- Ends a length of exhaust pipe on a crystal growth furnace, so that the line can be taken apart and cleared of oxide dust.
- All levels are measured from the sealing face. The pipe behind it is 88.9 x 3 in 304L, on the same axis, and is cut to suit.
- The joint is ISO-K, DN 80, because valves from the trade bolt up to it: 110 across. The lip of the centring ring is 82.7 across and enters by 2 mm.
- Four claw clamps hold each joint, 90° apart. Their noses press 10 mm behind the face, at a radius of 48.5 to 52. Their bodies reach back to 19 mm.
- The pipe's bore of 82.9 must not be narrowed.
- Inside: argon with silicon monoxide, down to 0.05 mbar. Outside: room air, which presses the joint shut.
- 100 a year, five on each furnace.

The standard settles the face and the rim. What remains is how the flange meets its pipe and its clamps.

I turn it from 304L hollow bar, which welds to the pipe without a change of alloy and suits a small series.

The bore is 83 mm. It leaves the ring's lip 0.15 mm of play all round and does not narrow the pipe. Behind the 12 mm thick rim a neck of 88.9 mm continues with a wall of 2.95 mm, so it butts against the 3 mm pipe edge to edge.

The neck ends 24 mm from the face. That puts the weld 5 mm behind the claws' bodies, which would otherwise leave only 4 mm beside the pipe for the bead. It also keeps the welding heat away from the sealing face.

A groove 2 mm deep, from 95 to 105 mm across, takes the claws' noses. Its outer edge stops them from sliding off the rim.

CAD program (build123d, mm):

```python
"""Exhaust flange."""

from build123d import *

EXHAUST_D = 88.9
ISO_NECK = 24


def outline(points):
    """A closed outline; a third number rounds that corner."""
    with BuildSketch(mode=Mode.PRIVATE) as s:
        with BuildLine():
            Polyline(*[p[:2] for p in points], close=True)
        make_face()
        for p in points:
            if len(p) > 2:
                fillet(s.vertices().sort_by_distance((p[0], p[1], 0))[0], p[2])
    return s.sketch


def turned(profile, at=Location(), mode=Mode.ADD, arc=360):
    """Revolves an outline of (r, z) about the place's z."""
    revolve(at * (Plane.XZ * outline(profile)), Axis.Z.located(at), arc, mode=mode)


def iso_flange(at=Location()):
    """ISO 1609 clamp flange DN 80, its face at z = 0 looking along -z."""
    turned([(41.5, 0), (55, 0), (55, 12), (52.5, 12), (52.5, 10), (47.5, 10), (47.5, 12), (EXHAUST_D / 2, 12), (EXHAUST_D / 2, ISO_NECK), (41.5, ISO_NECK)], at)


with BuildPart() as p:
    iso_flange()

result = p.part
```
